The fixed jaw of a bypass pruner holds the branch while the blade shears past.

Datum: blade bolt axis; x forward along the pole, y away from it. The blade slides on the +z face.

- Bolt: M8, with a neck 10 mm square that must not turn.
- Blade edge, open: an arc of 56 mm radius centred at (33, 52). It turns clockwise and must have passed this jaw after 35°.
- Branch: up to 30 mm, cut about 52 mm from the bolt.
- Blade stop: M4 screw at (−22.1, −12.7).
- Mounting: M5 screws at (−80, −24) and (−49, −24) to a bracket on the +z face. The bracket ends at x = −40, and has a wall at y = −30.2 on the −z side.
- Worst load: a bar pulls the blade's tail rearward with 3.2 kN, 50.8 mm below the bolt.
- The head must also pull down loose twigs.
- Sap and rain; 12,000 a year.

The face beside the blade must be flat and hard, and the rest is outline. So I blank it from 42CrMo4, drill and harden it, then grind it to 4.9 mm and coat it.

The jaw is a shallow hollow that follows the shut blade's edge, so the whole edge passes at nearly the same moment. Its upturned tip keeps the branch from sliding out.

The shank is bent hardest just ahead of the bracket. There it is about 19 mm deep. The pull acts 35 mm from its middle: 112 N m on 300 mm³, with the direct load, gives about 400 MPa. The pull also runs in the middle of the blade, 2 mm off the hook's face and so 4.45 mm from the middle of its thickness: 14 N m on 76 mm³ adds about 190 MPa. The worst corner thus bears about 600 MPa. That is why it is hardened alloy steel. The lower edge stays 1.2 mm clear of the bracket's wall.

A 10.3 mm square hole holds the bolt's neck. Behind the bolt a spur faces rearward and catches twigs when the user pulls.

The M5 holes are 5.3 mm, so the hook can slip slightly in the hardest cuts.

The model, in CadQuery:

```python
"""Hook."""

from math import cos, radians, sin
import cadquery as cq

PIVOT_D = 10
BLADE_AT = (1661, 43.5)
HOOK_T = 4.9
STOP_R = 25.5
STOP_ANGLE = 210
HOOK = [(-91, -29, 2), (-41, -29, 2), (-39, -25.5, 2), (-5, -15.5, 4), (19, -36.5, 25), (59, -42.5, 55), (81, -31, 1.5),
        (81.2, -26.6, 1), (56, -35, 58), (23, -23.5, 14), (23.5, -4, 15), (12, 17.5, 12), (-23.5, 21, 1.2), (-23.5, 17.2, 1.2),
        (-15, 14.5, 3), (-14.5, 8.5, 3), (-40, -9.5, 70), (-92, -12.5, 9)]
BRACKET_X = 1570
HOOK_SCREWS, HOOK_SCREW_HOLE = [(11, 19.5), (42, 19.5)], 5.3


def aim(r, angle, centre=(0, 0)):
    return centre[0] + r * cos(radians(angle)), centre[1] + r * sin(radians(angle))


STOP_AT = aim(STOP_R, STOP_ANGLE)
HOOK_HOLES = [(*STOP_AT, 4.1), *[(BRACKET_X + x - BLADE_AT[0], y - BLADE_AT[1], HOOK_SCREW_HOLE) for x, y in HOOK_SCREWS]]


def outline(corners):
    """A sketch from corners (x, y, radius)."""
    points = [c[:2] for c in corners]
    sketch = cq.Sketch().polygon(points + points[:1])
    for x, y, radius in corners:
        sketch = sketch.reset().vertices(cq.selectors.NearestToPointSelector((x, y, 0))).fillet(radius)
    return sketch.reset()


hook = cq.Workplane("XY").placeSketch(outline(HOOK)).extrude(-HOOK_T)

# for the bolt's square neck
neck = cq.Sketch().rect(PIVOT_D + 0.3, PIVOT_D + 0.3).vertices().fillet(0.5).reset()
hook = hook.cut(cq.Workplane("XY").placeSketch(neck).extrude(-HOOK_T))

for x, y, d in HOOK_HOLES:
    hook = hook.cut(cq.Workplane("XY", origin=(0, 0, 10)).moveTo(x, y).circle(d / 2).extrude(-40))

result = hook
```
